- Two taper roller bearings guide an upright spindle. This part keeps their inner rings apart, so that a tightened nut leaves them without play.
- Spindle: 79.98 mm in diameter over the whole length concerned.
- The facing ends of the inner rings are 140 mm apart, give or take what the welded and bored housing turns out to be. Each end face runs from 80 to 88 mm in diameter; the rollers' cages begin outside that.
- Reckon with 40 kN of clamping force from the nut.
- It turns with the spindle, in grease, behind a seal.
- One per machine, 30 machines a year.

The length decides the bearings' play, and no drawing can fix it to a hundredth when the housing varies. The tube is therefore first turned to 141 mm, 1 mm over the nominal length in the model, since facing can only shorten it and some gaps are larger than 140 mm. Its end is faced last, to the gap measured on each housing, and chamfered again.

The bore is 80.1 mm, so it slides over the spindle without rubbing. The outside is 86 mm, which keeps the ends on the rings' faces and off the cages.

With 0.3 mm chamfers, 613 mm² of end face remains, and 40 kN presses on it with 65 MPa. I choose 42CrMo4, so that the faces don't bed in and bring back play. It is turned from tube in two chuckings and blackened, since a thick coating would upset the length.

The model, in CadQuery:

```python
"""Carrier distance tube."""

import cadquery as cq

CARRIER_BEARING = (80, 125, 29, 22)  # bearing 32016: bore, outside, width, cup
CARRIER_HUB_Z = 26
CARRIER_HUB_L = 215
SEAL_ROOM = 17
DISTANCE_WALL = 3  # the tube between two cones


def sleeve(bore, d, length, edge=0.5):
    return (
        cq.Workplane("XY")
        .circle(d / 2)
        .circle(bore / 2)
        .extrude(length)
        .edges("%CIRCLE")
        .chamfer(edge)
    )


CARRIER_BACK = CARRIER_HUB_Z + CARRIER_HUB_L
CARRIER_SHOULDER = CARRIER_HUB_Z + SEAL_ROOM
bore = CARRIER_BEARING[0]
length = CARRIER_BACK - CARRIER_SHOULDER - 2 * CARRIER_BEARING[2]

result = sleeve(bore + 0.1, bore + 2 * DISTANCE_WALL, length, 0.3)
```
